Two toothed belts of a hoist each need a roller held against their slack run, pressed by up to 260 N, and one bracket should suit both places. The roller turns on a 10 mm shoulder screw, 30 mm long with an M8 thread, whose axis lies 101 mm above the deck at one belt and 73 mm at the other. The 3 mm deck has a slot of 48.6 x 6.6 mm parallel to the belt, 30 mm behind the plane on which the shoulder seats, for M6 screws reached only from below. The roller must shift 20 mm along the belt; 2,000 brackets a year.

An angle of 6 mm steel S235 does this with one fold: laser cut, bent, tapped and zinc plated.

The upright is 40 mm wide and 114 mm high, with M8 threads at both 73 and 101 mm. The same bracket then serves either belt, and the unused hole stays empty. The roller's middle stands 45 mm in front of the foot's screws, so an upward pull bends the foot there with 260 x 45 = 11.7 Nm. Across the 28 mm left beside the two threads that gives about 70 MPa, under a third of the steel's yield.

The foot runs 42 mm back, away from the roller. Two M6 threads in it, 22 mm apart, stand over the deck's slot. The screws come up from below, and when loosened they let the bracket slide the full 20 mm.

CAD program (OpenSCAD, mm):

```openscad
// Tensioner bracket.

$fn = 96;

HOIST_DECK_Z = 503;
HOIST_Z = 590;
ANGLE_T = 6;
TENSIONER_OFF = 14;
TENSIONER_Z = [HOIST_Z + TENSIONER_OFF, HOIST_Z - TENSIONER_OFF];  // on the slack runs: over the front belt, under the back one
ROLLER_BRACKET = [40, 13, 42];  // width, height over the pin, foot
ROLLER_BRACKET_SCREWS = [[-11, -30], [11, -30]];
eps = 0.01;

function polar(r, angle, about = [0, 0]) = about + r * [cos(angle), sin(angle)];

module drill(spots, d, z0, z1) {
    for (spot = spots)
        translate([spot[0], spot[1], z0 - eps])
            cylinder(d = d, h = z1 - z0 + 2 * eps);
}

// An L of sheet: the foot lies on z = 0 toward -y, and the upright's outer face is y = 0.
module angle_bracket(size, t) {
    width = size[0];
    height = size[1];
    foot = size[2];
    bend = [-2 * t, 2 * t];
    steps = $fn / 4;
    rotate([90, 0, 90])
        linear_extrude(width, center = true)
            polygon(concat(
                [[-foot, 0]],
                [for (i = [0:steps]) polar(2 * t, -90 + 90 * i / steps, bend)],
                [[0, height], [-t, height]],
                [for (i = [0:steps]) polar(t, -90 * i / steps, bend)],
                [[-foot, t]]
            ));
}

// What a fillet of radius r takes off a corner, from the fillet's centre toward +x and +y.
module corner_waste(r, t) {
    translate([0, 0, -eps])
        linear_extrude(t + 2 * eps)
            difference() {
                square(r + eps);
                circle(r);
            }
}

module round_tips(size, t, r) {
    difference() {
        children();
        for (side = [0, 1])
            mirror([side, 0, 0]) {
                translate([size[0] / 2 - r, r - size[2], 0])
                    mirror([0, 1, 0])
                        corner_waste(r, t);
                translate([size[0] / 2 - r, 0, size[1] - r])
                    rotate([90, 0, 0])
                        corner_waste(r, t);
            }
    }
}

module pin_bracket(pin_z) {
    size = [ROLLER_BRACKET[0], max(pin_z) - HOIST_DECK_Z + ROLLER_BRACKET[1], ROLLER_BRACKET[2]];
    difference() {
        round_tips(size, ANGLE_T, 5)
            angle_bracket(size, ANGLE_T);
        drill(ROLLER_BRACKET_SCREWS, 6, 0, ANGLE_T);
        rotate([90, 0, 0])
            drill([for (z = pin_z) [0, z - HOIST_DECK_Z]], 8, 0, ANGLE_T);
    }
}

// The front belt's roller goes in the upper hole, the back belt's in the lower.
pin_bracket(TENSIONER_Z);
```
